Your part is the hollow shaft of a robot joint's motor. It turns at up to 2,720 rpm and carries 0.8 N·m from motor or brake. Positions are along the axis from the joint's seam, positive toward the motor.

- −13.5 to −6.2: the gear's wave generator, 16 mm bore with flats 15 mm apart; thrust 83 N either way
- 2 to 5: rubber lip seal for a 17 mm shaft, with grease in front of it
- 7 to 12 and 43 to 48: ball bearings 17 x 26 x 5; the front one locates
- 19.5 to 41.5: magnet sleeve, 19.44 mm bore, bonded
- 52 to 54.5: brake disc, same bore and flats as the gear
- 61.9 to 64.5: encoder hub, 16 mm bore, with a set screw

A slowly turning tube passes through, 12 mm across and 12.6 mm at its front end, and must not touch. Three per arm make 4,500 a year.

Everything here but the flats is round and concentric, so I turn the shaft from C45 and grind the journals. The track under the lip seal is hardened, as the lip would wear a groove in soft steel.

The bore is 13 mm and clears the tube's thick end by 0.2 mm all round. That leaves 1 mm of wall under the flats. With 0.8 N·m the shear there is about 800 / (2π × 7² × 1) = 2.6 MPa, so the thin wall is safe.

Diameters step up toward the middle: 16 mm at both ends, 17 for seal and bearings, 19.4 under the magnets. The wave generator sits between the step at −6.2 and a snap ring, and the front bearing between the shoulder at 12 and another, so thrust is held both ways. A 21.4 mm collar stops the magnet sleeve at 19.5.

Flats 15 mm apart at both ends drive the gear and brake, and give the encoder's set screw a face to bear on. The shaft is 80.4 mm long.

The part in build123d (millimetres):

```python
"""Large motor shaft."""

from collections import namedtuple
from dataclasses import dataclass
from build123d import *

LEDGE_T = 8
BEARING_W = 5
SEAL_W = 3
SPRING_W = 1
SNAP_T = 1.2
SNAP_PLAY = 0.03
GROOVE_W = 1.3
GROOVE_DEPTH = 0.4
SET_SCREW_L = 2.5
PILLAR = 22
BRAKE_TURN = 240
SHIELD_T = 3
CODE_GAP = 1.75
CODE_T = 2.25
NONIUS_GAP = 1.3
NONIUS_T = 1.6
NONIUS_COLLAR = 5.7
NONIUS_SLIDE = 0.7


@dataclass(eq=False)
class Size:
    """One size of cartridge. z runs from the seam into the casting that holds it; the output lies at -z."""
    name: str
    ratio: int  # of the gear as sold; with its flexspline held, it gives one more
    gear_d: float
    race_d: float
    spline_d: float
    spline_w: float
    flex_d: float
    brim_t: float
    ring_front: float  # the output bearing stands this far out of its casting
    gear_end: float
    o_rings: tuple  # the bores of those on the circular spline and on the flexspline's brim
    cord: float
    ring_pcd: float
    ring_count: int
    ring_screw: float
    ring_lengths: tuple
    out_pcd: float
    out_count: int
    out_length: int
    flange_t: float
    wall_t: float
    pilot_d: float
    body_d: float
    stator_d: float
    stator_bore: float
    stator_w: float
    winding: float
    shaft_d: float
    bearing_d: float
    nest: float  # how far the rear bearing lies inside the winding
    brake_d: float
    brake_w: float
    brake_screw: float
    tube_d: float
    tube_bearing_d: float
    encoder_d: float
    pole: float  # on the outer track of the output encoder
    bus_plug: tuple  # its radius and angle on the board, with its tails outside the code ring; the second one mirrors it
    motor_plug: float  # its radius
    brake_plug: tuple  # its radius and angle

    def __post_init__(self):
        self.spline = self.ring_front - 1 - self.spline_w
        self.out_face = self.spline - self.flange_t
        self.wall_back = self.out_face - self.wall_t
        self.ledge = self.gear_end + 6.5
        self.ledge_end = self.ledge + LEDGE_T
        self.cam, self.cam_end = self.spline + 0.5, self.ring_front - 0.2
        self.shaft_front = self.cam - SNAP_T - 1.2
        self.front_bearing = self.gear_end - 6
        self.seal = self.front_bearing - SEAL_W - 2
        self.stator = self.gear_end + 2.5
        self.stator_end = self.stator + self.stator_w
        self.rear_bearing = self.stator_end - self.nest
        self.brake = self.rear_bearing + BEARING_W + SPRING_W + 1.5
        self.body_end = self.brake - SHIELD_T
        self.brake_pcd = self.brake_d - 2 * self.brake_screw - 1
        self.encoder = self.brake + self.brake_w + 0.4
        self.shaft_end = self.encoder + 2.6
        self.tube_bearing = self.shaft_end + 0.6
        self.board = self.brake + PILLAR
        self.code, self.code_bore = self.board - CODE_GAP - CODE_T, self.encoder_d + 1.4
        self.nonius = self.board - NONIUS_GAP - NONIUS_T
        self.collar_end = self.nonius + NONIUS_T + NONIUS_COLLAR
        self.tube_end = self.collar_end + NONIUS_SLIDE
        self.nose, self.tube_seat, self.spigot_d = self.out_face - 6, self.shaft_front - 0.5, self.tube_d - 0.6
        self.collar_d = self.spigot_d + 2 * SET_SCREW_L
        self.board_hole = self.collar_d + 1.2
        self.pillar_pcd = self.body_d - 7
        self.lead_r = self.stator_d / 2 - 3
        self.ring_turns = [(k + 0.5) * 360 / self.ring_count for k in range(self.ring_count)]
        self.short_turns = self.ring_turns[1::3]
        self.long_turns = [t for t in self.ring_turns if t not in self.short_turns]
        self.out_turns = [(k + 0.5) * 360 / self.out_count for k in range(self.out_count)]
        self.keeper_turns = [360 / self.out_count + t for t in (0, 180)]


LARGE = Size("Large", ratio=120, gear_d=80, race_d=63, spline_d=60, spline_w=7, flex_d=43, brim_t=3, ring_front=-6, gear_end=13, o_rings=(45, 66), cord=1,
             ring_pcd=74, ring_count=12, ring_screw=3, ring_lengths=(25, 35),
             out_pcd=54, out_count=16, out_length=25, flange_t=4, wall_t=6, pilot_d=44, body_d=66, stator_d=54, stator_bore=34, stator_w=30, winding=4,
             shaft_d=17, bearing_d=26, nest=2.5, brake_d=50, brake_w=11, brake_screw=2.5, tube_d=12,
             tube_bearing_d=18, encoder_d=34, pole=1.5, bus_plug=(24, 18.5), motor_plug=23.5, brake_plug=(23.5, BRAKE_TURN))  # size 17
PITCH = {2: 0.4, 2.5: 0.45, 3: 0.5, 4: 0.7, 6: 1, 8: 0.5, 16: 1.5}  # M8 and M16 are the fine threads of the sockets
TAP_ROOM = 1.6  # pitches of drilled hole under a thread
UP = (Align.CENTER, Align.CENTER, Align.MIN)


def chamfered(corners):
    """An outline of (r, z) points; a third number breaks that corner by so much."""
    points = []
    for before, (r, z, *size), after in zip(corners[-1:] + corners, corners, corners[1:] + corners[:1]):
        here = Vector(r, z)
        points += [tuple(here + (Vector(*p[:2]) - here).normalized() * size[0])[:2] for p in (before, after)] if size else [(r, z)]
    return points


def turned(corners):
    with BuildPart() as part:
        with BuildSketch(Plane.XZ):
            with BuildLine():
                Polyline(chamfered(corners), close=True)
            make_face()
        revolve(axis=Axis.Z)
    return part.part


def sleeve(inner_d, outer_d, z0, z1):
    return turned([(inner_d / 2, z0), (outer_d / 2, z0), (outer_d / 2, z1), (inner_d / 2, z1)])


def first_drill(h):
    """Size and depth of the drill that comes before a tap or reamer."""
    if h.kind == "tap":
        return round(h.d - PITCH[h.d], 2), h.depth + TAP_ROOM * PITCH[h.d]
    return (round(h.d) - 0.2, h.depth + 0.6) if h.kind == "ream" else (round(h.d, 2), h.depth)


def drilled(table):
    """What drills, reamers and taps take away."""
    cuts = []
    for h in table:
        d, end = first_drill(h)
        r = d / 2
        step = [(r, h.depth), (r, end)] if end > h.depth else []
        tool = turned([(0, 0), (h.d / 2, 0), (h.d / 2, h.depth), *step, (0, end + (0 if h.kind == "flat" else 0.36 * r))])
        cuts += [Plane(spot, z_dir=h.way).location * tool for spot in h.spots]
    return cuts


Groove = namedtuple("Groove", "d face way inside")  # for a snap ring: the seat's size, the face that it holds, and to which side of that it lies


def groove_span(g):
    far = g.face + g.way * (SNAP_T + SNAP_PLAY)
    return sorted((far, far - g.way * GROOVE_W))


def turned_and_drilled(outline, table, grooves=()):
    with BuildPart() as part:
        add(turned(outline))
        add(drilled(table) + [sleeve(g.d - 2 * GROOVE_DEPTH, g.d + 2 * GROOVE_DEPTH, *groove_span(g)) for g in grooves], mode=Mode.SUBTRACT)
    return part.part


def snap_grooves(j):
    """Wave generator and front bearing lie between shoulders and snap rings, which take the gear's thrust both ways: 83 N at most."""
    return {"cam ring": Groove(j.shaft_d - 1, j.cam, -1, False), "shaft ring": Groove(j.shaft_d, j.front_bearing, -1, False),
            "bore ring": Groove(j.bearing_d, j.front_bearing + BEARING_W, 1, True)}


def grooves_in(j, inside):
    return [g for g in snap_grooves(j).values() if g.inside == inside]


def shaft_journals(j):
    """Size, from and to, of what is ground: the wave generator's seat, the seal's track, the k5 seats of the two bearings, and the encoder hub's seat."""
    end, track, seat, step, tail = j.shaft_d - 1.01, j.shaft_d - 0.04, j.shaft_d + 0.01, j.front_bearing - 0.5, j.brake - 0.5
    return [(end, j.shaft_front, j.cam_end), (track, j.cam_end, step), (seat, step, j.front_bearing + BEARING_W), (seat, j.rear_bearing, tail),
            (end, tail, j.shaft_end)]


def motor_shaft_outline(j, stock=0):
    """stock: on the journals, before they are ground."""
    r, bore = j.shaft_d / 2, j.tube_d / 2 + 0.5
    _, (track, _, step), (seat, _, shoulder), _, (end, tail, _) = [(round(d) / 2 + stock if stock else d / 2, z0, z1) for d, z0, z1 in shaft_journals(j)]
    return [(bore, j.shaft_front, 0.2), (end, j.shaft_front, 0.3), (end, j.cam_end), (track, j.cam_end, 0.2), (track, step), (seat, step), (seat, shoulder),
            (r + 1.2, shoulder), (r + 1.2, shoulder + 4), (r + 2.2, shoulder + 4), (r + 2.2, j.stator + j.winding), (r + 1.2, j.stator + j.winding),
            (r + 1.2, j.rear_bearing, 0.3), (seat, j.rear_bearing), (seat, tail, 0.2), (end, tail), (end, j.shaft_end, 0.2), (bore, j.shaft_end, 0.2)]


def shaft_flats(j):
    """From and to, of the flats that drive the wave generator, and the brake disc and encoder hub."""
    return [(j.shaft_front, j.cam_end), (j.brake + 1, j.shaft_end)]


j = LARGE

with BuildPart() as shaft:
    add(turned_and_drilled(motor_shaft_outline(j), [], grooves_in(j, False)))
    for z0, z1 in shaft_flats(j):
        with Locations([(0, side * (j.shaft_d / 2 + 1), z0) for side in (1, -1)]):
            Box(j.shaft_d, 4, z1 - z0, align=UP, mode=Mode.SUBTRACT)

result = shaft.part
```
